A laser scanner and a depth camera sit in the nose of a serving robot. One part should carry both, so that they stay aligned. It rests on the tops of two castor seats, left and right. Datum: robot centre line, z 0 on those tops, x forward, mm.

- Seats: M4 threads at x 156 and 174, y ±64.
- Scanner: 60 × 60 base, underside at z 23, four M3 threads at x 165 ±22, y ±22; 0.25 kg.
- Camera: 25 deep, 88 wide, 25 high, centred at x 226, z 8.5, looking forward; two M3 threads in its top at y ±22.5; 0.075 kg.
- The camera's cable comes from behind at the camera's own height.
- The front cover's inner face is at x 245.
- Floor edges give shocks of about 5 g.
- Dry, indoors. Yearly need: 1,200.

The scanner stands 23 mm above the seats and the camera's top is at z 21. One sheet 2 mm thick meets both: the scanner sits on its upper face, the camera hangs from its lower face.

So the part is a top hat across the two seats, 100 mm wide inside and 64 mm long, with a tongue 70 mm wide running forward over the camera. Scanner and camera share one flat face, and no bend lies between them to spoil their alignment. The tongue ends at x 234, 11 mm short of the cover. The hat is open front and rear, so the camera's cable runs straight through under the scanner.

At 5 g both sensors weigh 16 N. Across the hat that gives about 0.4 N m and 10 MPa, which mild DC01 sheet carries easily. It is laser cut, bent four times and zinc plated. The 4.5 mm holes in the feet take up small differences between the seats.

The model, in FreeCAD:

```python
"""Sensor bridge. Carries lidar and nose camera, clear of the shell. Here z 0 is the floor, 91 mm below the seat tops."""

import math

import FreeCAD as App
import Part
from FreeCAD import Vector


def grid(length, width, x=0, y=0):
    """The four corners of a hole pattern."""
    return [(x + i * length / 2, y + j * width / 2) for i in (-1, 1) for j in (-1, 1)]


def both_sides(points, y=0):
    """Points on the left side, moved out by y, and their mirror images."""
    return [(px, side * (y + py)) for side in (1, -1) for px, py in points]


CLEAR = {2.2: 2.5, 2.9: 3.2, 3: 3.4, 3.5: 4.2, 4: 4.5, 5: 5.5, 6: 6.6}
LIDAR_X, LIDAR_Z, LIDAR_PITCH = 165, 114, 44
FRONT_CASTERS = both_sides([(165, 110)])
CASTER_HEIGHT = 88
SEAT_SPARE = grid(18, 92)
SEAT_T = 3
SHEET_T = 2
BRIDGE_SCREWS = both_sides([(FRONT_CASTERS[0][0] + x, y) for x, y in SEAT_SPARE if y < 0], FRONT_CASTERS[0][1])
NOSE_CAMERA_X = 226
CAMERA_PITCH = 45
NOSE_CAMERA_SCREWS = [(NOSE_CAMERA_X, side * CAMERA_PITCH / 2) for side in (-1, 1)]


def rounded(*corners):
    """A polygon; a third number rounds that corner."""
    points = [Vector(c[0], c[1], 0) for c in corners]
    bends = []
    for corner, point, before, after in zip(corners, points, points[-1:] + points[:-1], points[1:] + points[:1]):
        if len(corner) == 3:
            radius = corner[2]
            a = (before - point).normalize()
            b = (after - point).normalize()
            half = a.getAngle(b) / 2
            reach = radius / math.tan(half)
            middle = point + (a + b).normalize() * (radius / math.sin(half) - radius)
            bends.append((point + a * reach, middle, point + b * reach))
        else:
            bends.append((point, None, point))
    edges = []
    for (start, middle, end), following in zip(bends, bends[1:] + bends[:1]):
        if middle is not None:
            edges.append(Part.Arc(start, middle, end).toShape())
        edges.append(Part.LineSegment(end, following[0]).toShape())
    return Part.Face(Part.Wire(edges))


def bent(t, *line):
    """The section of a bent sheet that lies to the left of the line; the inside radius is one thickness."""
    points = [Vector(x, y, 0) for x, y in line]
    left = [Vector(0, 0, 1).cross(b - a).normalize() for a, b in zip(points, points[1:])]
    start, end = points[0] + left[0] * t, points[-1] + left[-1] * t
    near, far = [line[0]], [(start.x, start.y)]
    for point, a, b in zip(points[1:], left, left[1:]):
        across = point + (a + b) * (t / (1 + a.dot(b)))
        turns_left = a.cross(b).z > 0
        near.append((point.x, point.y, 2 * t if turns_left else t))
        far.append((across.x, across.y, t if turns_left else 2 * t))
    return rounded(*near, line[-1], (end.x, end.y), *far[::-1])


def holes(d, points, depth=400):
    """Holes square to the floor, reaching depth to either side of it."""
    return [Part.makeCylinder(d / 2, 2 * depth, Vector(x, y, -depth)) for x, y in points]


def hat(t, half, height, brim):
    """A top-hat section: inside half width and height, and how far the feet reach."""
    return bent(t, (-brim, 0), (-half, 0), (-half, height), (half, height), (half, 0), (brim, 0))


foot = CASTER_HEIGHT + SEAT_T
section = hat(SHEET_T, 50, LIDAR_Z - SHEET_T - foot, 72)
# Stand the section up: its x along y, its y along z
section.Placement = App.Placement(Vector(LIDAR_X - 32, 0, foot), App.Rotation(Vector(1, 1, 1), 120))
bridge = section.extrude(Vector(64, 0, 0))

plate = rounded((LIDAR_X, -35), (NOSE_CAMERA_X + 8, -35, 4), (NOSE_CAMERA_X + 8, 35, 4), (LIDAR_X, 35))
plate.translate(Vector(0, 0, LIDAR_Z - SHEET_T))
bridge = bridge.fuse(plate.extrude(Vector(0, 0, SHEET_T))).removeSplitter()

bridge = bridge.cut(holes(CLEAR[4], BRIDGE_SCREWS))
bridge = bridge.cut(holes(CLEAR[3], grid(LIDAR_PITCH, LIDAR_PITCH, LIDAR_X) + NOSE_CAMERA_SCREWS))

result = bridge
Part.show(result)
```
